Between the body and the screwed cap of a stainless valve, this piece seals 138 bar in mildly corrosive fluid at 5 to 60 °C. Taking the body's end face as datum, its room is a recess 35 mm in diameter and 0.8 mm deep, whose floor reaches inward to a 32 mm thread; the cap's flat shoulder comes down to the datum, metal to metal, turning as it closes, and the cap's neck inside is 29.8 mm in diameter. The yearly need is 8,000.

The metal faces meet, so the recess alone sets the squeeze, however hard the cap is tightened. PTFE suits the fluid and lets the turning shoulder slide over it.

I make the ring 1.0 mm thick for the 0.8 mm recess, a squeeze of 20%. Its outside is 34.9 mm, so it drops in and is backed by the recess wall once pressure pushes it outward. Its bore is 32.1 mm, just clear of the thread.

The squeezed material needs somewhere to go. The ring's 147 mm² at 1 mm becomes 184 mm² at 0.8 mm. With the outside held at 35 mm, the bore closes to about 31.5 mm, still clear of the 29.8 mm neck. It is a plain turned ring.

The model, in FreeCAD:

```python
"""Body gasket, unsqueezed. Z = 0 is the recess floor, 0.8 mm below the body's end face; +Z points out of the recess."""

import FreeCAD as App
import Part
from FreeCAD import Vector

GASKET_D = 34.9
GASKET_BORE_D = 32.1
GASKET_T = 1
outer = GASKET_D
inner = GASKET_BORE_D
thickness = GASKET_T

result = Part.makeCylinder(outer / 2, thickness).cut(
    Part.makeCylinder(inner / 2, thickness)
)
Part.show(result)
```
